Wear in a robot's wrist gears has to be taken up from outside, with the gearbox closed and full of oil. This part does it: it closes the cover over a shaft's end, carries the bearing there, and shifts it sideways when turned.

- Cover: bore 55, with an outer face 88 in diameter and an O-ring, 61.8 over its groove and 63.8 over the groove's chamfered mouth, round the bore. Two M6 threads lie opposite each other on a radius of 36; seen from outside, one is 50° clockwise from the throw at mid-travel.
- Taper roller bearing 25 × 47 × 15; its back, with shims, lies 4.5 inside the cover's outer face. At peak torque it pushes outward with about 7 kN.
- An 8 mm square bar on the bore's axis ends 1.5 outside that face. It must turn with this part, to move a bush of 0.4 mm throw at the far end.
- Travel ±25°, then locked. Gear forces try to turn it with up to 15 N m.
- Oil must not leak.
- 6,000 a year.

The far bush has a throw of 0.4 mm, so the bearing seat here is ground the same 0.4 mm off centre; otherwise the shaft would tilt as it is set. A milled slot, 8.06 wide, takes the bar. It stops 4 mm short of the outside, so the cap stays oil-tight, and leaves the bar 0.5 mm of end play.

The barrel fits the 55 mm bore with 0.01 mm of play. An 86 mm flange, 6 thick, presses on the O-ring. Two curved slots on a radius of 36 let the cap turn ±25° under two M6 screws; their inner edges clear the mouth of the O-ring's groove by 0.8 mm. A spanner with 6 mm pins turns the cap by two holes, 6.6 in diameter, on the same radius of 36, midway between the slots. By the slots' ends it couldn't turn the cap back from more than about 12° off the middle: the screws' heads, 10.5 wide, then cover the ends it needs. The holes go right through the flange, as the slots do, and clear the groove's mouth by the same 0.8 mm; if they were only 4 deep, the drill's point would still all but pierce it. The bearing's thrust takes up to 7 kN off the screws' grip. At 5 kN each they would hold only (2 × 5 − 7) × 0.15 × 36 = 16 N m, so they are tightened to 7 kN each and hold (2 × 7 − 7) × 0.15 × 36 = 38 N m, well above 15.

It is turned from C45, ground on barrel and seat, and painted on the flange.

The model, in FreeCAD:

```python
"""Setting cap.

z = 0 is the floor on which the bearing stands with its shims, 4.5 inside the cover's outer face; +z points into the gearbox, and the throw lies toward -x.
"""

import math
import FreeCAD as App
import Part
from FreeCAD import Vector

LEAD = 1  # lead-in of bores, spigots and shaft ends
CLOSE_SLIP = 0.01
SLOT_PLAY = 0.06  # on the width of a milled slot that takes a dowel or a ground bar
SEAT = 0.02
SHIM = 0.5  # DIN 988; the pack is picked at assembly to preload a pair of bearings
CLEARANCE = {3: 3.4, 4: 4.5, 5: 5.5, 6: 6.6, 8: 9, 10: 11, 12: 13.5, 16: 17.5, 24: 30}
ECCENTRIC_BUSH, ECCENTRIC, BUSH_FLOOR = (55, 12), 0.4, 6
CAP_FLANGE, CAP_SEAT, CAP_BOLTS, CAP_TURN = (86, 6), 20, (36, 2, -40), 25  # the seat lies so far over the cover's joint; degrees each way
TIE_BAR = (8, 99.5)
SHAFT_BEARING = (25, 47, 15)  # 32005


def polar(radius, angle, centre=Vector(0, 0, 0)):
    a = math.radians(angle)
    return centre + Vector(radius * math.cos(a), radius * math.sin(a), 0)


def arc_slot(radius, start, end, width, level):
    """The face of a slot curved round the axis, from one angle to another."""
    middle, r = (start + end) / 2, width / 2
    inner, outer = radius - r, radius + r
    centre = Vector(0, 0, level)
    first, last = polar(radius, start, centre), polar(radius, end, centre)
    arcs = [
        Part.Arc(polar(outer, start, centre), polar(outer, middle, centre), polar(outer, end, centre)),
        Part.Arc(polar(outer, end, centre), polar(r, end + 90, last), polar(inner, end, centre)),
        Part.Arc(polar(inner, end, centre), polar(inner, middle, centre), polar(inner, start, centre)),
        Part.Arc(polar(inner, start, centre), polar(r, start - 90, first), polar(outer, start, centre)),
    ]
    return Part.Face(Part.Wire([arc.toShape() for arc in arcs]))


def straight_slot(length, width, level):
    """The face of a slot along x; length is between the centres of its ends."""
    x, r = length / 2, width / 2
    edges = [
        Part.LineSegment(Vector(-x, -r, level), Vector(x, -r, level)),
        Part.Arc(Vector(x, -r, level), Vector(x + r, 0, level), Vector(x, r, level)),
        Part.LineSegment(Vector(x, r, level), Vector(-x, r, level)),
        Part.Arc(Vector(-x, r, level), Vector(-x - r, 0, level), Vector(-x, -r, level)),
    ]
    return Part.Face(Part.Wire([edge.toShape() for edge in edges]))


def drum(profile, x=0):
    """A solid of revolution whose profile of (radius, level) is closed along the axis."""
    points = [(0, profile[0][1]), *profile, (0, profile[-1][1])]
    points = [Vector(r, 0, z) for r, z in points]
    face = Part.Face(Part.makePolygon(points + points[:1]))
    return face.revolve(Vector(0, 0, 0), Vector(0, 0, 1), 360).translated(Vector(x, 0, 0))


ECCENTRIC_FIT, CAP_UNDER = ECCENTRIC_BUSH[0] - CLOSE_SLIP, SHAFT_BEARING[2] + SHIM - CAP_SEAT
CAP_TOP = CAP_UNDER - CAP_FLANGE[1]
BUSH_END = ECCENTRIC_BUSH[1]

# flange and eccentric bush, with each outside corner broken
edge = 0.5
flange_r, fit_r = CAP_FLANGE[0] / 2, ECCENTRIC_FIT / 2
blank = drum([
    (flange_r - edge, CAP_TOP),
    (flange_r, CAP_TOP + edge),
    (flange_r, CAP_UNDER - edge),
    (flange_r - edge, CAP_UNDER),
    (fit_r, CAP_UNDER),
    (fit_r, BUSH_END - edge),
    (fit_r - edge, BUSH_END),
])

# bar slot
bar_slot = straight_slot(TIE_BAR[0], TIE_BAR[0] + SLOT_PLAY, -BUSH_FLOOR - 0.5).extrude(Vector(0, 0, BUSH_FLOOR - 0.5))

# screw slots
screw_slots = [
    arc_slot(CAP_BOLTS[0], k + CAP_BOLTS[2] - CAP_TURN, k + CAP_BOLTS[2] + CAP_TURN, CLEARANCE[6], CAP_TOP).extrude(Vector(0, 0, CAP_FLANGE[1]))
    for k in (90, 270)
]

# bearing seat; its upper lead-in runs on past the end of the bush
seat_r, relief_r = (SHAFT_BEARING[1] - SEAT) / 2, (SHAFT_BEARING[1] - 7) / 2
bearing_seat = drum([
    (seat_r + LEAD + 1, BUSH_END + 1),
    (seat_r, BUSH_END - LEAD),
    (seat_r, 0),
    (relief_r + LEAD, 0),
    (relief_r, -LEAD),
    (relief_r, -2),
], -ECCENTRIC)

# throw mark, with the drill's point
mark_d, mark_depth = 1.5, 1
throw_mark = drum([
    (mark_d / 2, BUSH_END),
    (mark_d / 2, BUSH_END - mark_depth),
    (0.1, BUSH_END - mark_depth - 0.3 * mark_d),
], -(ECCENTRIC_BUSH[0] + SHAFT_BEARING[1]) / 4 - ECCENTRIC)

# spanner holes, midway between the slots, where the screws' heads never cover them
spanner_holes = [
    Part.makeCylinder(CLEARANCE[6] / 2, CAP_FLANGE[1], polar(CAP_BOLTS[0], k + CAP_BOLTS[2], Vector(0, 0, CAP_TOP)))
    for k in (0, 180)
]

result = blank
for tool in [bar_slot, *screw_slots, bearing_seat, throw_mark, *spanner_holes]:
    result = result.cut(tool)

Part.show(result)
```
